Please design the top side rail of the stand under a ball launcher. Take the middle of its top face as datum.

A flywheel bearing block stands there: foot 67 x 16 mm, two M5 bolts 53 mm apart along the rail, nuts on top. At each end, 80 mm from the datum, the rail meets an end rail at a right angle and a leg from below, both 12.7 mm square. Two level M5 bolts cross the rail 38 mm either side of the datum and 6.35 mm below its top. They clamp hangers against its outer side. One rail of each pair also holds two motor arms on that side, 55 mm either side of the datum, each with 15 N at 126 mm out on a bump.

The block presses down with 50 N. On a hard bump one hanger pulls up with 170 N while the other pushes down with 170 N. Indoor use. We need four a year.

The neighbours are 12.7 mm square, so I use the same 6061 tube with a 1.6 mm wall, sawn at 45 degrees so that the corners close. It is 160 mm long on its centre line.

The block's bolts can't pass right through, because their heads would only crush the tube. Each goes up through a 9 mm hole in the bottom wall, and its head bears inside the top wall, which has a 5.5 mm hole. The hanger bolts do cross the tube. An 8.1 mm hole in the outer wall lets in a sleeve that stops against the inner wall, so tightening doesn't squash the section. Sleeve and bolt head clear each other by about 3 mm.

The weakest section is at the block's holes. Taking the legs as simple supports, and counting the 15 N on each motor arm, 4.1 N m over 107 mm³ gives 38 MPa, which is low for this alloy even near a weld. A motor arm's twist, 1.9 N m, adds about 5 MPa of shear.

The part in CadQuery (millimetres):

```python
"""Stand side. The origin is the middle of the tube, 6.35 mm below the datum; z is up and the outer side looks toward -y."""

import math
import cadquery as cq

TUBE = 12.7
TUBE_WALL = 1.6
CLEAR = 5.5
SLEEVE_HOLE, HEAD_HOLE = 8.1, 9  # in one wall only
BLOCK_BOLT = 26.5
STAND_X = 80
HANGER_X = 38
MITRE = 45


def bores(plane, x, d, depth):
    """A pair of round cutters from the middle of the tube, along the plane's normal."""
    return cq.Workplane(plane).pushPoints([(-x, 0), (x, 0)]).circle(d / 2).extrude(depth)


def make_stand_side():
    half = TUBE / 2
    run = half * math.tan(math.radians(MITRE))
    bore = TUBE - 2 * TUBE_WALL
    return (
        cq.Workplane("XY")
        .polyline([
            (-STAND_X - run, -half),
            (STAND_X + run, -half),
            (STAND_X - run, half),
            (-STAND_X + run, half),
        ])
        .close()
        .extrude(half, both=True)
        .cut(cq.Workplane("XY").box(2 * (STAND_X + TUBE), bore, bore))
        # block bolts: heads pass the bottom wall
        .cut(bores("XY", BLOCK_BOLT, CLEAR, TUBE))
        .cut(bores("XY", BLOCK_BOLT, HEAD_HOLE, -TUBE))
        # hanger bolts: sleeves pass the outer wall
        .cut(bores("XZ", HANGER_X, CLEAR, -TUBE))
        .cut(bores("XZ", HANGER_X, SLEEVE_HOLE, TUBE))
    )


result = make_stand_side()
```
